Each of a take-out robot's two arms hangs on a crosswise slide, and this part joins what sits there; one shape must serve both hands, 600 a year. From the arm's axis (plus toward its cylinder) and the level midway between the crosswise rails, it meets: four crosswise rail blocks at −35 and 75, 50 up and down, each with two M4 threads 26 apart in height; on its other face two arm-rail blocks, 91 up and 97 down, M4 on a 26 square; a cylinder bracket, M8 at 31, 53 and 75, 84 down; a lock, 34 square, M4 on a 22 square, pin 10, 162 down; two M6 throttle studs at −32, 92 and 122 down; on one arm a tie, M5 at −38 and −24, 77 down; a bridge on its top edge, 120 up, M6 at −28, 4 and 37; and a cover on its edge at 84, M4 at 3 and 88 up, its lower end 134 down. The bracket brings 60 N m.

Nearly everything bolts to two parallel faces, so a flat plate does the job. I mill it from 6061, 12 mm thick. Across its 129 mm of width, less 36 mm of holes at that level, the bracket's 60 N m gives 60,000 / (93 × 12² / 6) = 27 MPa, so strength is no concern; the thickness serves the edge threads.

The top edge takes three M6 threads for the bridge, and 12 mm leaves 3 mm of metal on each side of them. The edge at 84 takes two M4 threads for the cover.

The holes in the faces go right through. Turned half round about the vertical, the same plate therefore fits the other arm, with front and back exchanged. The tie's two holes are in both plates and stay empty on one.

Below the cover the plate narrows to a tongue 42 mm wide, just more than the lock's 34. The inner corners there have 8 mm radii for the cutter. The lock's pin runs in a 10.2 mm hole.

CAD program (build123d, mm):

```python
"""Slide plate.

y runs from the arm's axis, and z up from the tongue's lower end, 182 below the level midway between the crosswise rails.
SLIDE_Z0, YOKE_Z and the other heights of that kind count from under the robot's foot, 602 below that level.
"""

from build123d import *

RIGHT = (1, 0, 0)
BACK = (0, 1, 0)
UP = (0, 0, 1)
BOTH = (-1, 1)
PITCH = {3: 0.5, 4: 0.7, 5: 0.8, 6: 1, 8: 1.25, 10: 1.5}  # ISO coarse threads
CLEAR = {3: 3.4, 4: 4.5, 5: 5.5, 6: 6.6, 8: 9, 10: 11}
FOOT_T = 20
SIDE_H = 327
TOP_T = 20
BEAM_H = 100
BEAM_SEAT = 2
BEAM_Z = FOOT_T + SIDE_H + TOP_T - BEAM_SEAT
BEAM_TOP = BEAM_Z + BEAM_H
RAIL_20 = dict(w=20, h=17.5, waist=14.6, hole=6, head=9.5, sink=8.5, top=30, gap=4.6, wide=44, screw=5)
RAIL_SEAT = 2  # the traverse rails lie this deep in the top of their beam
RAIL_Z = BEAM_TOP - RAIL_SEAT
RISER = (70, 44, 24)
PLATE_T = 15
PLATE_Z = RAIL_Z + RAIL_20["top"] + RISER[2]
PLATE_TOP = PLATE_Z + PLATE_T
CROSS_H = 140
CROSS_Z = PLATE_TOP + CROSS_H / 2
CROSS_RAIL_Z = 50
SLIDE_T, SLIDE_Y0, SLIDE_Y1, SLIDE_Z0, SLIDE_Z1 = 12, -45, 84, 420, 722
CROSS_BLOCKS, ARM_BLOCKS, BLOCK_15_SCREWS = (-35, 75), (505, 693), 13
YOKE_Z = 518
YOKE_SCREWS = (31, 53, 75)
COVER_Z0 = 468
COVER_EDGE_SCREWS = (605, 690)
LOCK_Z = 440
LOCK = (34, 56)
LOCK_SCREWS = [(y, z) for y in (-11, 11) for z in (-11, 11)]
LOCK_PIN = 10
THROTTLES = ((-32, 480), (-32, 510))
BRIDGE_SCREWS = (-28, 4, 37)
LUG_TIE_Z = 525
LUG_TIE_SCREWS = (-38, -24)


def drill(face, points, d, depth):
    """Holes that start at the points, in a face that looks that way."""
    with Locations(*[Plane(p, z_dir=face) for p in points]):
        Cylinder(d / 2, depth, align=(Align.CENTER, Align.CENTER, Align.MAX), mode=Mode.SUBTRACT)


def tap(face, points, d, depth, pitch=None):
    """Blind threads; the core hole runs three pitches deeper."""
    pitch = pitch or PITCH[d]
    drill(face, points, d, depth)
    drill(face, points, d - pitch, depth + 3 * pitch)


def outline(plane, corners):
    """A closed outline through (u, v) or (u, v, radius)."""
    area = sum(a[0] * b[1] - b[0] * a[1] for a, b in zip(corners, [*corners[1:], corners[0]]))
    with BuildSketch(plane) as shape:
        Polygon(*[c[:2] for c in corners[::1 if area > 0 else -1]], align=None)
        for corner in corners:
            if len(corner) > 2:
                fillet(shape.vertices().sort_by_distance((*corner[:2], 0))[0], corner[2])
    return shape.sketch


def square(side):
    return [(a * side / 2, b * side / 2) for a in BOTH for b in BOTH]


def moved(origin, points):
    return [(origin[0] + u, origin[1] + v) for u, v in points]


CROSS_BLOCK_SCREWS = [(y, CROSS_Z + a * CROSS_RAIL_Z + b * BLOCK_15_SCREWS) for y in CROSS_BLOCKS for a in BOTH for b in BOTH]
ARM_BLOCK_SCREWS = [(y, z + dz) for z in ARM_BLOCKS for y, dz in square(2 * BLOCK_15_SCREWS)]

face = lambda points: [(SLIDE_T / 2, y, z - SLIDE_Z0) for y, z in points]
height, tab = SLIDE_Z1 - SLIDE_Z0, LOCK[0] / 2 + 4
low = COVER_Z0 - SLIDE_Z0
corners = [(-tab, 0, 3), (tab, 0, 3), (tab, low, 8), (SLIDE_Y1, low), (SLIDE_Y1, height), (SLIDE_Y0, height), (SLIDE_Y0, low), (-tab, low, 8)]
with BuildPart() as slide:
    extrude(outline(Plane.YZ, corners), SLIDE_T / 2, both=True)
    drill(RIGHT, face(CROSS_BLOCK_SCREWS + ARM_BLOCK_SCREWS + moved((0, LOCK_Z), LOCK_SCREWS)), CLEAR[4], SLIDE_T)
    drill(RIGHT, face([(y, YOKE_Z) for y in YOKE_SCREWS]), CLEAR[8], SLIDE_T)
    drill(RIGHT, face([(0, LOCK_Z)]), LOCK_PIN + 0.2, SLIDE_T)
    drill(RIGHT, face(THROTTLES), 6, SLIDE_T)
    drill(RIGHT, face([(y, LUG_TIE_Z) for y in LUG_TIE_SCREWS]), CLEAR[5], SLIDE_T)
    tap(UP, [(0, y, height) for y in BRIDGE_SCREWS], 6, 14)
    tap(BACK, [(0, SLIDE_Y1, z - SLIDE_Z0) for z in COVER_EDGE_SCREWS], 4, 9)

result = slide.part
```
